Please design the sprung main landing gear for a 13.5 kg drone that lands vertically. The tail has its own third support.

Datum: ground level, on the centreline.
- Two parallel bars cross the belly, each 60 mm long across the craft and 8 mm wide. Their centres are 11 mm apart and their undersides are 90.5 mm up. Each has two M4 threads, 24 mm apart, open downward.
- The feet are rubber domes, 20 mm across and 10 mm high, with M4 studs. They stand at least 380 mm apart, against tipping in wind.

In the worst landing each foot takes 330 N upward. The gear must give at least 40 mm there, without a permanent set. It works in wet grass and dust. Keep it light, because it flies the whole mission. We need 120 a year.

A single leaf spring does the work of legs, pivots and separate springs. I laser-cut it from 4 mm 7075-T6 and bend it twice by 24°. The feet come out 417 mm apart.

The bow is 52 mm wide at the bars. From a bar's end to the foot is 178 mm, and about 192 mm once the leg has flattened under load, so 330 N gives 330 × 192 / 139 mm³ = 456 MPa, against a yield of about 500. In 6061-T6 it would yield at about 205 N. Each leg tapers to 20 mm at the foot as the bending moment falls, which saves weight and brings the travel to about 50 mm at that load.

This alloy cracks in tight bends. An inside radius of 40 mm keeps the outer fibre's strain to 4 / 84, or 4.8%. Cold bending leaves stress in the bends, and a landing opens them, so as bent the bow would take a set of about 2 mm at each foot in the first worst landing. Before anodising, each bow must therefore be clamped at its middle and pressed once with 350 N at each foot, and be bent slightly past 24° to allow for that set. The bends start 28 mm from the centre, so the flat middle bears on nearly the whole length of the bars. Four 4.5 mm holes take the bar screws, and one at each tip takes a foot. Anodising protects it from wet grass.

The part in FreeCAD (millimetres):

```python
"""Leg bow. z = 0 is the underside of its flat middle."""

import math
import FreeCAD as App
import Part
from FreeCAD import Vector

PLY = 3
BOW_TOP, BOW_T, BOW_W, BOW_TIP_W, BOW_FLAT, BOW_R, BOW_SLOPE, FOOT_D = 90.5, 4, 52, 20, 28, 40, 24, 20
LEG_BAR = (60, 8, 20)
BOW_SCREW_PITCH = 24

KNEE = (App.Placement(Vector(BOW_FLAT, 0, -BOW_R), App.Rotation(Vector(0, 1, 0), BOW_SLOPE))
        * App.Placement(Vector(0, 0, BOW_R), App.Rotation()))
SHIN = (BOW_TOP - BOW_T + KNEE.Base.z - FOOT_D / 2) / math.sin(math.radians(BOW_SLOPE))
BOW_HOLES = [(x * BOW_SCREW_PITCH / 2, y * (PLY + LEG_BAR[1]) / 2) for x in (-1, 1) for y in (-1, 1)]


def shin_outline():
    """A leg of the bow, from the end of its bend."""
    sides = Part.makePolygon([
        Vector(SHIN, BOW_TIP_W / 2, 0),
        Vector(0, BOW_W / 2, 0),
        Vector(0, -BOW_W / 2, 0),
        Vector(SHIN, -BOW_TIP_W / 2, 0),
    ])
    tip = Part.Arc(
        Vector(SHIN, -BOW_TIP_W / 2, 0),
        Vector(SHIN + BOW_TIP_W / 2, 0, 0),
        Vector(SHIN, BOW_TIP_W / 2, 0),
    ).toShape()
    hole = Part.Wire([Part.makeCircle(2.25, Vector(SHIN, 0, 0))])
    return Part.makeFace([Part.Wire(sides.Edges + [tip]), hole], "Part::FaceMakerBullseye")


middle = Part.makeBox(BOW_FLAT, BOW_W, BOW_T, Vector(0, -BOW_W / 2, 0))
end = max(middle.Faces, key=lambda f: f.CenterOfMass.x)
bend = end.revolve(Vector(BOW_FLAT, 0, -BOW_R), Vector(0, 1, 0), BOW_SLOPE)
shin = shin_outline().extrude(Vector(0, 0, BOW_T)).transformed(KNEE.toMatrix())
half = middle.multiFuse([bend, shin])
bow = half.fuse(half.mirror(Vector(0, 0, 0), Vector(1, 0, 0))).removeSplitter()

for x, y in BOW_HOLES:
    bow = bow.cut(Part.makeCylinder(2.25, BOW_T + 2, Vector(x, y, -1)))

result = bow
Part.show(result)
```
